At the foot of a stirring shaft, this hub carries two folding wings inside a flask of solvent; it also goes through a 121 °C autoclave and a 55 mm neck. Heights are from the lower end of the shaft's 12 mm steel core. A 6 x 26 mm steel cross pin, 9 mm up, passes through the core and brings 1.6 N m; no liquid may reach it, and a PTFE plug 6 mm across and 4.7 mm long covers its end. A PTFE tube, 16 mm outside, sheathes the core from 19 mm up and must join the hub without a gap. The wings, each 6 mm thick, lie side by side on one 6.55 x 30 mm pin, 29 mm below the core's end and parallel to the cross pin. They swing from level to 100° down, and must stop level, when their top edges are 13 mm above their pin. Quantity: 300 a year.

The hub must be inert and must weld to the PTFE tube and plug, so it is PTFE too, turned from rod and then milled. The cross pin and its plug set the diameter, 36 mm. PTFE is soft, but each side of the pin bears on 7 mm of hub: 1.6 N m gives 84 N on 42 mm², or only 2 MPa.

The cross pin's hole is blind, so only one end needs the plug. On top, a 16.2 mm recess 8 mm deep takes the tube, with a countersink for the weld.

A 12.8 mm slot, open below, holds both wings with 0.8 mm of play in all. Its flat roof, 13 mm above the wing pin, is the stop. The wing pin's hole is 6.5 mm, 0.05 mm under the pin, so the pin stays put. It ends blind in one cheek, so the pin can't come out on that side.

CAD program (OpenSCAD, mm):

```openscad
// Paddle hub. z = 0 is at mid-height of the wings' slot, 32 mm below the core's lower end.

$fn = 96;

SHAFT_D = 16;
CORE_D = 12;
PADDLE_D = 36;
PADDLE_H = 75;
SLEEVE_IN = 8;
SLEEVE_SEAT = SHAFT_D + 0.2;
CORE_FOOT = 19;
// the pin that drives and holds the hub, above the core's end
CROSS_D = 6;
CROSS_L = 26;
CROSS_UP = 9;
WING_H = 32;
WING_T = 6;
WING_PLAY = 0.4;
EYE = [0, 3];
EYE_D = 6.5;
PIN_IN = 12.5;
HUB_TOP = PADDLE_H - WING_H / 2;
CORE_END = HUB_TOP - SLEEVE_IN - CORE_FOOT;
PADDLE_SLOT = 2 * (WING_T + WING_PLAY);
eps = 0.01;

// A blind hole that ends in the drill's point, down from the origin.
module drilled(d, depth) {
    point = d / 2 / tan(59);
    rotate_extrude()
        polygon([[0, -depth - point], [d / 2, -depth], [d / 2, eps], [0, eps]]);
}

module rod(d, length, edge = 1) {
    r = d / 2;
    rotate_extrude()
        polygon([
            [0, 0], [r - edge, 0], [r, edge],
            [r, length - edge], [r - edge, length], [0, length]
        ]);
}

// The sleeve's seat, down from the origin, with a 90 degree countersink.
module sleeve_seat(r, depth, sink) {
    rotate_extrude()
        polygon([
            [0, -depth], [r, -depth], [r, -sink],
            [r + sink + eps, eps], [0, eps]
        ]);
}

// A hole along +y, from its floor at the origin.
module cross_hole(d) {
    rotate([-90, 0, 0])
        cylinder(d = d, h = PADDLE_D);
}

module hub() {
    difference() {
        translate([0, 0, -WING_H / 2])
            rod(PADDLE_D, PADDLE_H, 2);

        // its roof stops the wings, open and folded
        translate([-PADDLE_D / 2 - 1, -PADDLE_SLOT / 2, -WING_H / 2 - eps])
            cube([PADDLE_D + 2, PADDLE_SLOT, WING_H + eps]);

        translate([EYE[0], -PIN_IN - 1, EYE[1]])
            cross_hole(EYE_D);

        translate([0, 0, HUB_TOP])
            drilled(CORE_D, HUB_TOP - CORE_END + 1);

        // the countersink takes the weld
        translate([0, 0, HUB_TOP])
            sleeve_seat(SLEEVE_SEAT / 2, SLEEVE_IN, 1);

        // the floor of the cross pin's hole
        translate([0, -CROSS_L / 2, CORE_END + CROSS_UP])
            cross_hole(CROSS_D);
    }
}

hub();
```
